We need a cover over the spinning blade disc of a robotic mower, which travels up and down with it. It keeps hands and clippings off the disc from above, but must let standing grass in.

Origin: spindle axis, at the blades' underside; y forward, z up. The blades sweep 90 mm radius at 2,850 rpm. The hub's flange is 40 mm across up to z 14, and a 16 mm boss rises from it to z 24. The motor housing's flat foot, 55 mm across, is at z 23, with M4 threads at 17 mm radius, at 90°, 210° and 330° from +x.

At the highest cut the chassis floor stops the cutter by pressing on this cover at z 23, with 120 N. The floor has an opening 104 mm across round the spindle, so it presses only outside that. The nose wheels sweep 76 mm round (±113, 135). The chassis steps down 101 mm behind the spindle.

Stones, wet grass, frost. 20,000 a year.

Stones will hit this piece, so it should dent and recover rather than crack, in frost too: PP impact copolymer, injection moulded with a 2.5 mm wall. Plain PP turns brittle at about 0 °C.

It is a shallow dish. Its flat top lies at z 23, against the motor's foot, and also meets the chassis floor over a broad area at the end of the stroke. A 19 mm hole passes the hub's boss with 1.5 mm to spare, and three clearance holes take the M4 screws.

The side walls come down about 9 mm outside the blade tips and end at z 3. That is just above the blades, so they do not press the grass down before it is cut. Front and rear are open, cut off at 87 and 86 mm, so standing grass reaches the blades and clippings leave. The blade tips run up to 5 mm beyond these edges.

The front corners are cut back, because the nose wheels sweep past them; a few millimetres remain between them.

The part in CadQuery (millimetres):

```python
"""Guard."""

import math
import cadquery as cq

CUT_HIGH = 60
FLOOR_Z = 83
GUARD = [(0, 87), (22, 87), (48, 68), (80, 59), (120, 52), (125, 0), (125, -86), (100, -86), (50, -86), (0, -86)]
GUARD_DISH = [(0, 130), (50, 130), (72, 84), (92, 50), (104, 0), (100, -50), (92, -90), (86, -130), (50, -130), (0, -130)]
GUARD_TOP, GUARD_WALL = FLOOR_Z - CUT_HIGH, 2.5
MOTOR_SCREW_R = 17
CLEAR = 4.5


def tan(degrees):
    return math.tan(math.radians(degrees))


def curve(points):
    """A fair curve that the points steer, from the first to the last."""
    spans = len(points) - 3
    passes = [points[0]]
    for i in range(1, spans):
        a, p, b = points[i:i + 3]
        m, n = min(i, 2), min(spans - i, 2)
        passes.append((a + p * m) * (0.5 / (m + 1)) + (p * n + b) * (0.5 / (n + 1)))
    passes.append(points[-1])
    tangents = [(points[1] - points[0]) * 3, (points[-1] - points[-2]) * 3]
    return cq.Edge.makeSpline(passes, tangents=tangents, parameters=[float(i) for i in range(spans + 1)], scale=False)


def ring(half):
    """A closed curve from its right half, which starts and ends on the centre line."""
    return cq.Wire.assembleEdges([curve(half), curve([cq.Vector(-p.x, p.y, p.z) for p in reversed(half)])])


def heading(points, i):
    """The way that a half outline runs at its point i."""
    if i in (0, len(points) - 1):
        return cq.Vector(1 if i == 0 else -1, 0, 0)
    return ((points[i] - points[i - 1]).normalized() + (points[i + 1] - points[i]).normalized()).normalized()


def level(half, z, inset=0.0):
    """The ring of a half outline (x, y), moved inward and laid at a height."""
    flat = [cq.Vector(x, y, 0) for x, y in half]
    return ring([p + heading(flat, i).cross(cq.Vector(0, 0, inset)) + cq.Vector(0, 0, z) for i, p in enumerate(flat)])


def drafted(half, z0, z1, lean=1.0, inset=0.0):
    """An outline raised from z0 to z1, its sides leaning in."""
    rings = [level(half, z0, inset), level(half, z1, inset + (z1 - z0) * tan(lean))]
    return cq.Workplane(obj=cq.Solid.makeLoft(rings, True))


def guard_body(wall=0.0):
    """The dish, its crease blended over 3 mm to both sides; with wall, the room inside it."""
    # the side's profile: x is the inset, z the height
    low = cq.Vector(wall * 0.9, 0, 3 - bool(wall))
    crease = cq.Vector(6 + wall, 0, GUARD_TOP - 5 - wall * 0.4)
    top = cq.Vector(13 + wall * 0.4, 0, GUARD_TOP - wall)
    blend = min(3, 0.45 * (low - crease).Length, 0.45 * (top - crease).Length)
    start = crease + (low - crease).normalized() * blend
    end = crease + (top - crease).normalized() * blend
    middle = (start + end + crease * 2) * 0.25

    low, start, middle, end, top = (level(GUARD_DISH, p.z, p.x) for p in (low, start, middle, end, top))
    lofts = [
        cq.Solid.makeLoft([low, start], True),
        cq.Solid.makeLoft([start, middle, end]),
        cq.Solid.makeLoft([end, top], True),
    ]
    sides = [face for loft in lofts for face in loft.Faces() if face.geomType() != "PLANE"]
    caps = [cq.Face.makeFromWires(low), cq.Face.makeFromWires(top)]
    return cq.Workplane(obj=cq.Solid.makeSolid(cq.Shell.makeShell(sides + caps)))


# the shaft's hole, and three of the blade motor's six screw holes
holes = (
    cq.Workplane("XY")
    .circle(19 / 2)
    .polarArray(MOTOR_SCREW_R, 90, 360, 3)
    .circle(CLEAR / 2)
    .extrude(GUARD_TOP)
)

guard = (
    guard_body()
    .cut(guard_body(GUARD_WALL))
    .intersect(drafted(GUARD, 0, GUARD_TOP + 1, -1))
    .cut(holes)
)

result = guard
```
